Each drive axle of a 20 t cart runs in two bearing housings below a box girder. The girder's underside is only a welded plate; every housing needs a true face and a firm hold.

From the girder's underside, downward:
- The axle's centre is at 190.5. The housing's foot has its flat top at 40.5, with a 2 mm shim above it.
- The foot is 440 mm long, along the cart, and 90 mm wide. Two M24 × 80 bolts come up through its 45 mm thickness, 168 mm either side of the axle.
- The outer housing pushes up with 208 kN; the inner one pulls down with 108 kN. When the drive pulls at its peak in reverse, its torque arm presses the axle's inner end down: for short times this adds 73 kN to the outer push and 107 kN to the inner pull.
- Traction pushes a housing along the cart with up to 95 kN for short times. The bolts should not take this in shear.

The four faces on a cart should come close to one plane. 160 a year.

The lengthwise push decides the shape. I mill a recess 440.4 mm long into a 520 × 90 × 50 bar, so the foot sits between two solid ends with 0.2 mm of play at each. The recess is 11.5 mm deep. With the 2 mm shim in it, 9.5 mm of the foot bears on an end: 95,000 / (9.5 × 90) = 111 MPa, which S235 stands.

That leaves 38.5 mm of bar above the foot for the M24 threads. The bolts reach 80 - 45 - 2 = 33 mm into it. At the inner housing they share 108 + 107 = 215 kN at worst, or 107.5 kN each. Traction there is 95 × 108 / 208 = 49 kN. It acts 150 mm below the foot's top and adds 49 × 150 / 336 = 22 kN to one bolt. That bolt pulls 130 kN, which 1.4 diameters of thread can hold: 130,000 / (0.75 × π × 24 × 33) = 70 MPa of shear in S235.

The bar is sawn, then recess and threads are cut in one clamping. Milling the girder after welding would need a very large machine. Instead all four seats are welded on while bolted to one straight jig bar, and the shims correct the rest.

CAD program (CadQuery, mm):

```python
"""Wheel seat, drawn upside down: z = 0 is the face welded to the girder, z runs down from it, and x runs along the cart.
DEEP, AXLE_Z and SEAT_TOP are heights above the floor."""

import cadquery as cq

SIDES = (-1, 1)
SHIM = 2  # the middle size of the shim sets that take up what welding leaves
FLANGE_T = 25
DEEP = 495
DRIVE_TYRE = (559, 305, 428, 406.4)
AXLE_Z = DRIVE_TYRE[0] / 2
HOUSING_W = 90
CENTRE_H = 150
FOOT_L = 440
FOOT_BOLT_Y = 168
SEAT_BAR, SEAT_L, SEAT_W, SEAT_T, SEAT_TOP = 520, FOOT_L + 0.4, HOUSING_W, 50, DEEP - FLANGE_T
SEAT_RECESS = AXLE_Z + CENTRE_H + SHIM + SEAT_T - SEAT_TOP

# the ends of the recess are the housing's stops; all four seats are welded under the girders while bolted to one straight jig bar
result = (
    cq.Workplane("XY")
    .box(SEAT_BAR, SEAT_W, SEAT_T, centered=(True, True, False))
    .faces(">Z")
    .workplane(origin=(0, 0, SEAT_T))
    .rect(SEAT_L, SEAT_W)
    .cutBlind(-SEAT_RECESS)
    .pushPoints([(s * FOOT_BOLT_Y, 0) for s in SIDES])
    .hole(24)
)
```
